A patient's foot is strapped to a 6 mm aluminium plate. On each side of the plate the straps need something to pass through and fold back on themselves.

- Two straps use it side by side. Measured along the sole from the heel's end, a 25 mm strap is centred at 74 mm and a 38 mm one at 115.
- It stands behind the plate, 39 mm from the sole's centre line, and is held by M3 x 12 countersunk screws from the plate's foot side. Nothing may stand above that face.
- A hand must get a strap end through easily: at least 20 mm free behind the plate.
- Pull: 75 N toward the foot.
- Straps rub on it daily, and it is wiped with disinfectant. No edges that cut webbing.
- Two per machine, 400 a year.

Webbing wants a round, smooth bar, so this is a U of 5 mm stainless 304 wire, made on a wire bender. It needs no coating for the straps to wear through.

The legs are 105 mm apart, at 53 and 158 mm from the heel's end. With bends of 7.5 mm radius the straight part runs from 60.5 to 150.5 mm, so both straps lie flat on it. The bar's centre is 26 mm behind the plate, which leaves 23.5 mm free for a strap end and fingers.

Taken as a bar on two supports, the wire bears 75 x 105 / 4 / 12.3 mm³ = 160 MPa, under the 210 or so at which 304 yields.

Both ends are tapped M3, 8 mm deep. The screws reach 6 mm in, and 1 mm of wall remains round the thread. So the loop needs no feet or welding, and the plate's upper face stays flush.

CAD program (FreeCAD, mm):

```python
"""Strap loop, drawn flat: x runs along the sole from the heel's end, y = 0 is the plate's foot side and -y points behind the plate, so STAPLE_Z is the bar's y.
z = 0 is the loop's middle plane, 39 from the sole's centre line."""

import math

import FreeCAD as App
import Part
from FreeCAD import Vector

PITCH = {2: 0.4, 3: 0.5, 4: 0.7, 5: 0.8, 6: 1, 8: 1.25, 10: 1.5}
SOLE_T = 6
STAPLE_X = (53, 158)
STAPLE_Z = -32
STAPLE_D = 5
STAPLE_THREAD = 8


def drill(shape, d, places, way, depth, point=False):
    """Holes from each place along way; point: ending in the drill's cone."""
    for p in places:
        tool = Part.makeCylinder(d / 2, depth, p, way)
        if point:
            tip = Part.makeCone(d / 2, 0, 0.182 * d, p + way * depth, way)
            tool = tool.fuse(tip)
        shape = shape.cut(tool)
    return shape


def tap(shape, d, places, way, depth):
    """Blind tapped holes: the thread to depth, the core hole three pitches further."""
    shape = drill(shape, d, places, way, depth)
    return drill(shape, round(d - PITCH[d], 1), places, way, depth + 3 * PITCH[d], point=True)


X = Vector(1, 0, 0)
Y = Vector(0, 1, 0)
STAPLE_BEND = 7.5
STAPLE_PATH = [
    Vector(STAPLE_X[0], -SOLE_T, 0),
    Vector(STAPLE_X[0], STAPLE_Z, 0),
    Vector(STAPLE_X[1], STAPLE_Z, 0),
    Vector(STAPLE_X[1], -SOLE_T, 0),
]

start, corner1, corner2, end = STAPLE_PATH
mid = STAPLE_BEND * (1 - math.sqrt(0.5))
bend1 = [corner1 + Y * STAPLE_BEND, corner1 + (X + Y) * mid, corner1 + X * STAPLE_BEND]
bend2 = [corner2 - X * STAPLE_BEND, corner2 + (Y - X) * mid, corner2 + Y * STAPLE_BEND]
path = Part.Wire([
    Part.LineSegment(start, bend1[0]).toShape(),
    Part.Arc(*bend1).toShape(),
    Part.LineSegment(bend1[2], bend2[0]).toShape(),
    Part.Arc(*bend2).toShape(),
    Part.LineSegment(bend2[2], end).toShape(),
])
profile = Part.Wire([Part.makeCircle(STAPLE_D / 2, start, Y * -1)])

loop = path.makePipeShell([profile], True, False)
loop = tap(loop, 3, STAPLE_PATH[::3], Y * -1, STAPLE_THREAD)

result = loop
Part.show(result)
```
